- Lies over the output seal of the reducer that rolls a robot's forearm, so that the seal can't creep out and isn't knocked or packed with dust.
- Datum: the outer face of the fixed lid round the reducer.
- Lid: six M6 threads, 8 deep, on a 124 circle, the first at 30°; the opening is 109 across.
- Reducer's fixed body: 108 across, ends 1 mm below the datum.
- Reducer's output: 92 across, turns inside the body and ends 2 mm above the datum.
- Forearm: 110 across, turns from 4 mm above the datum outward.
- Indoors, no load beyond a stray knock. 60 a year.

There are only 4 mm between the fixed lid and the turning forearm, so this is a flat ring. At 2 mm thick it leaves 2 mm of air to the forearm.

The 94 mm bore clears the turning output by 1 mm all round and still reaches 7 mm over the fixed body, so it covers the seal's rim and keeps the seal in. The lip runs on the output, where a 1 mm slot stays open: knocks and coarse dirt are kept off, but fine dust can get in. Fill the 1 mm space under the ring with grease at assembly, to catch it. The ring lies 1 mm above the body and doesn't press on the seal.

The outside is 140 mm, which leaves 4.7 mm of metal beyond the six 6.6 mm screw holes. M6 heads on the 124 circle stay 2 mm outside the forearm's edge.

It is laser-cut from DC01 sheet, with no fold and no machining, and powder coated against rust.

The model, in build123d:

```python
"""Seal retainer. Lies over the roll reducer's output seal."""

from math import cos, radians, sin
from typing import NamedTuple
from build123d import *

class Wave(NamedTuple):
    """Sealed strain wave unit with a crossed roller bearing; flange_at is measured back from its output face."""
    od: float
    pcd: float
    body: float
    flange_at: float
    flange: float
    length: float
    output: float
    output_pcd: float
    pilot: float
    bore: float
    generator: float
    screws: int = 8
    case_screw: int = 4
    output_screw: int = 4


WAVE_32 = Wave(138, 124, 108, 16, 10, 52, 92, 62, 46, 36, 42, 12, 5, 6)
CLEAR = {3: 3.4, 4: 4.5, 5: 5.5, 6: 6.6, 8: 9, 10: 11, 12: 13.5}
UP = (Align.CENTER, Align.CENTER, Align.MIN)


def polar(r, angle, centre=(0, 0)):
    return centre[0] + r * cos(radians(angle)), centre[1] + r * sin(radians(angle))


def ring(pcd, count, start=0, centre=(0, 0)):
    return [polar(pcd / 2, start + 360 * k / count, centre) for k in range(count)]


def rod(d, z0, z1, plane=Plane.XY, at=((0, 0),), mode=Mode.ADD):
    """Cylinders between two heights over a plane."""
    with Locations(*(plane.location * Pos(x, y, min(z0, z1)) for x, y in at)):
        Cylinder(d / 2, abs(z1 - z0), align=UP, mode=mode)


def bore(d, z0, z1, plane=Plane.XY, at=((0, 0),)):
    rod(d, z0, z1, plane, at, Mode.SUBTRACT)


RETAINER_PCD = 124

with BuildPart() as retainer:
    rod(RETAINER_PCD + 16, 0, 2)
    bore(WAVE_32.output + 2, 0, 2)
    bore(CLEAR[6], 0, 2, at=ring(RETAINER_PCD, 6, 30))

result = retainer.part
```
